The piece described here carries a stripped action camera on a small filming drone and must pass on as little motor vibration as possible. It rests only on four soft dampers.

- Datum: centre of the damper pattern, at (0, -37.5) from the frame's centre; x across, y along, mm.
- Dampers at (±12.5, 0) and (0, ±8.3). Neck 5 in diameter, 3 long. On top of each neck lies a flange 7.8 x 1.2; below it is the belly.
- Camera: 35 g, one tongue 4 thick with a round end of 4 radius, M3 hinge bolt across the frame. Tilt is set by hand and held by the bolt.
- Nothing else may touch the part, so that it can float.
- 300 a year.

Four damper holes and a hinge are all the part needs, so it is a rounded diamond, 34.4 x 26 mm, with two lugs. The plate is 3 mm thick to match the damper necks, and its holes are 5 mm.

The lugs stand 4.4 mm apart, which lets the 4 mm tongue in freely; tightening the M3 bolt draws them together for friction. Each is 3.8 mm thick. Their 8.4 mm width fits the 8.8 mm between the front and rear damper flanges. The hinge lies 4.5 mm above the plate, so the tongue's 4 mm end turns clear of it. Keeping it low also keeps the camera from rocking more on its soft supports.

It is powder printed in PA12, lying flat with the lugs up, which makes the damper seats round. The lower edge has a 0.4 mm chamfer.

The model, in build123d:

```python
"""Camera platform. The origin is at the frame's centre, level with the plate's underside; the damper pattern's centre lies at y = -37.5."""

from build123d import *

MOUNT_Y, DAMPER_X, DAMPER_Y = -37.5, 12.5, 8.3
DAMPERS = [(DAMPER_X, MOUNT_Y), (0, MOUNT_Y + DAMPER_Y), (-DAMPER_X, MOUNT_Y), (0, MOUNT_Y - DAMPER_Y)]
MOUNT_T, MOUNT_R, MOUNT_EDGE = 3, 4.7, 0.4
DAMPER_NECK = 5
LUG_GAP, LUG_T, LUG_D, LUG_Z = 4.4, 3.8, 8.4, 4.5  # for the tongue of a stripped action camera
LUG_HOLE = 3.3  # for its M3 hinge bolt


def rounded(corners):
    """A polygon; a corner with a third number is rounded to that radius."""
    area = sum(a[0] * b[1] - b[0] * a[1] for a, b in zip(corners, corners[1:] + corners[:1]))
    with BuildSketch() as shape:
        Polygon(*[c[:2] for c in (corners if area > 0 else corners[::-1])], align=None)
        for x, y, *radius in corners:
            if radius:
                fillet(shape.vertices().sort_by_distance((x, y, 0))[0], radius[0])
    return shape.sketch


def round_about(points, radius):
    """The convex outline that runs at a radius round these points."""
    with BuildSketch() as shape:
        add(rounded(points))
        offset(amount=radius)
    return shape.sketch


hinge = (MOUNT_Y, MOUNT_T + LUG_Z)
with BuildPart() as platform:
    with BuildSketch():
        add(round_about(DAMPERS, MOUNT_R))
    extrude(amount=MOUNT_T)
    chamfer(platform.edges().group_by(Axis.Z)[0], MOUNT_EDGE)
    for start in (LUG_GAP / 2, -LUG_GAP / 2 - LUG_T):
        with BuildSketch(Plane.YZ.offset(start)):
            with Locations(hinge):
                Circle(LUG_D / 2)
                Rectangle(LUG_D, LUG_Z, align=(Align.CENTER, Align.MAX))
                Circle(LUG_HOLE / 2, mode=Mode.SUBTRACT)
        extrude(amount=LUG_T)
    with Locations(*DAMPERS):
        Hole(DAMPER_NECK / 2)

result = platform.part
```
